This plate carries three pedal modules and bolts to a flat deck. Datum: plate centre, x right, y rearward.

- Deck: M6 threads at x = ±182, nine a row at 45 mm pitch, centred on y = 0.
- Modules: each has a front and a rear pair of M6 × 12 bolts, 30 mm apart in x, through a 3 mm steel tab. Rows lie at y = -51.5 and 126 (clutch), -62.5 and 150 (brake), -32 and 145.5 (throttle). Bolts must slide anywhere within x = -142 to -72, -32 to 38 and 92 to 162.
- Each pair screws into a steel bar, 42 × 12 × 6 mm, which must not turn or touch the deck.
- Heel stop: M4 screws at y = -104, x = 0 and ±137. Lead clamp: M4 at (66, 170).

The brake lifts its front pair with 700 N. Mass limit 4.5 kg. Dry rooms, street shoes. 400 a year.

The bars decide the thickness. Each needs a channel in the underside, 12.5 mm wide and 6.3 mm deep, so that it slides, cannot turn and stays clear of the deck. In a 10 mm plate that leaves 3.7 mm above the bar for the bolts to clamp. An M6 × 12 bolt then has 12 - 3 - 3.7 = 5.3 mm of thread in the bar and doesn't come out below.

Cut from steel, this plate would weigh about 10.8 kg, so I use 6061-T6, which is under 4 kg. It is 380 × 385 mm, which leaves 8 mm from the deck holes' centres to the side edges.

The bolt slots are 6.6 mm wide. The channels' straight sides run 6 mm further at each end, because the bar reaches that far past its bolts. All of it is milled with round slot ends, then drilled, tapped M4 in four places and anodised. Six more slots lie in its front part. The outer edges have a 0.5 mm chamfer.

The part in FreeCAD (millimetres):

```python
"""Baseplate."""

import FreeCAD as App
import Part
from FreeCAD import Vector

BASE_W, BASE_D, BASE_T, BASE_R, BASE_EDGE = 380, 385, 10, 7, 0.5
RIG_X, RIG_PITCH, RIG_HOLES, M6_CLEAR = 182, 45, 9, 6.6
FRONT_ROWS, FRONT_SLOTS = (-127.5, -113), ((-167, -47), (10, 60), (117, 167))
CHANNEL_W, CHANNEL_H, CHANNEL_PAST = 12.5, 6.3, 6  # for the nut bars, under the bolt slots and past their ends
CLAMP_AT, CLAMP_REACH = (56, 170), 10  # the USB lead's clamp, and from there to its screw
HEEL_Y = -82
HEEL_SCREWS = (-137, 0, 137)
HEEL_SLOT_AT = 22
UPRIGHT_PAST = 8.5
FRONT_BOLT = -20
REAR_BOLT = 6
CLUTCH = dict(at=(-119, -31.5), slots=(-142, -72), tilt_r=143)
BRAKE = dict(at=(3, -42.5), slots=(-32, 38), tilt_r=178)
THROTTLE = dict(at=(139, -12), slots=(92, 162), tilt_r=143)
PEDALS = (CLUTCH, BRAKE, THROTTLE)
for p in PEDALS:
    p["bolts"] = (FRONT_BOLT, p["tilt_r"] + UPRIGHT_PAST + REAR_BOLT)
FRONT_CUTS = [(a, b, y) for y in FRONT_ROWS for a, b in FRONT_SLOTS]
BOLT_CUTS = [(*p["slots"], p["at"][1] + y) for p in PEDALS for y in p["bolts"]]
CHANNELS = [(a - CHANNEL_PAST, b + CHANNEL_PAST, y) for a, b, y in BOLT_CUTS]
BASE_TAPS = [(x, HEEL_Y - HEEL_SLOT_AT) for x in HEEL_SCREWS] + [(CLAMP_AT[0] + CLAMP_REACH, CLAMP_AT[1])]


def slot(a, b, y, width, height):
    r = width / 2
    outline = Part.Wire([
        Part.LineSegment(Vector(a, y - r, 0), Vector(b, y - r, 0)).toShape(),
        Part.Arc(Vector(b, y - r, 0), Vector(b + r, y, 0), Vector(b, y + r, 0)).toShape(),
        Part.LineSegment(Vector(b, y + r, 0), Vector(a, y + r, 0)).toShape(),
        Part.Arc(Vector(a, y + r, 0), Vector(a - r, y, 0), Vector(a, y - r, 0)).toShape(),
    ])
    return Part.Face(outline).extrude(Vector(0, 0, height))


plate = Part.makeBox(BASE_W, BASE_D, BASE_T, Vector(-BASE_W / 2, -BASE_D / 2, 0))
plate = plate.makeFillet(BASE_R, [e for e in plate.Edges if abs(e.Vertexes[0].Z - e.Vertexes[-1].Z) > 1])
plate = plate.makeChamfer(BASE_EDGE, [e for e in plate.Edges if abs(e.Vertexes[0].Z - e.Vertexes[-1].Z) < 1])

for slots, width, height in ((FRONT_CUTS + BOLT_CUTS, M6_CLEAR, BASE_T), (CHANNELS, CHANNEL_W, CHANNEL_H)):
    for a, b, y in slots:
        plate = plate.cut(slot(a, b, y, width, height))

for x in (-RIG_X, RIG_X):
    for i in range(RIG_HOLES):
        y = (i - (RIG_HOLES - 1) / 2) * RIG_PITCH
        plate = plate.cut(Part.makeCylinder(M6_CLEAR / 2, BASE_T, Vector(x, y, 0)))
for x, y in BASE_TAPS:
    plate = plate.cut(Part.makeCylinder(4 / 2, BASE_T, Vector(x, y, 0)))  # M4

result = plate
Part.show(result)
```
